At the end of a phone holder's flexible arm we need a joint between the arm and a ball pin. The arm is a wound steel tube, 6.5 mm outside. The pin is steel, with a 12 mm ball and a knurled shank of 4.5 mm.

Take the ball's centre as zero and measure back toward the arm. The shank ends at 10.5 mm. The ball's socket and its nut swing around the ball, so nothing may come nearer than 6 mm, and nothing thicker than 9 mm across should follow it.

When a user bends the arm by pushing on the phone, about 7 N acts 18 mm beyond the ball. Neither tube nor pin may work loose or turn. It is visible, used indoors, and wanted 200,000 times a year.

One short sleeve can hold both: crimped on the tube, pressed on the pin. Crimping needs a soft metal, so it is C10C steel, cold headed, hollowed from both ends and pierced. It is tumbled and blackened because it shows.

The sleeve is 8 mm across and 12 long, starting 6.5 mm behind the ball's centre. The tube's socket is 6.65 mm wide and 8 deep, with a 0.3 mm lead-in, so the tube slides in freely before the crimp. The wall there is 0.675 mm, thin enough to dent onto the tube.

The remaining 4 mm has a 4.44 mm bore for the 4.5 mm shank, a press of 0.06 mm in which the knurl bites. The push gives 7 N × 37 mm = 0.26 N·m at the sleeve's mouth, only about 10 MPa in that ring section.

The part in CadQuery (millimetres):

```python
"""Top ferrule. Z = 0 is the mouth for the tube, 18.5 mm behind the ball's centre; +Z runs toward the ball."""

import cadquery as cq

FERRULE_D = 8
TOP_H = 12
SOCKET_DEPTH = 8
CRIMP_BORE, CRIMP_LEAD = 6.65, 0.3  # the tube slides in before it is crimped
SHANK_D = 4.5

FERRULE_R = FERRULE_D / 2
PIN_SEAT_R = SHANK_D / 2 - 0.03
TOP_OUTLINE = [
    (PIN_SEAT_R, SOCKET_DEPTH),
    (CRIMP_BORE / 2, SOCKET_DEPTH),
    (CRIMP_BORE / 2, CRIMP_LEAD),
    (CRIMP_BORE / 2 + CRIMP_LEAD, 0),
    (FERRULE_R, 0),
    (FERRULE_R, TOP_H - 0.3),
    (FERRULE_R - 0.3, TOP_H),
    (PIN_SEAT_R, TOP_H),
]

result = cq.Workplane("XZ").polyline(TOP_OUTLINE).close().revolve(360, (0, 0), (0, 1))
```
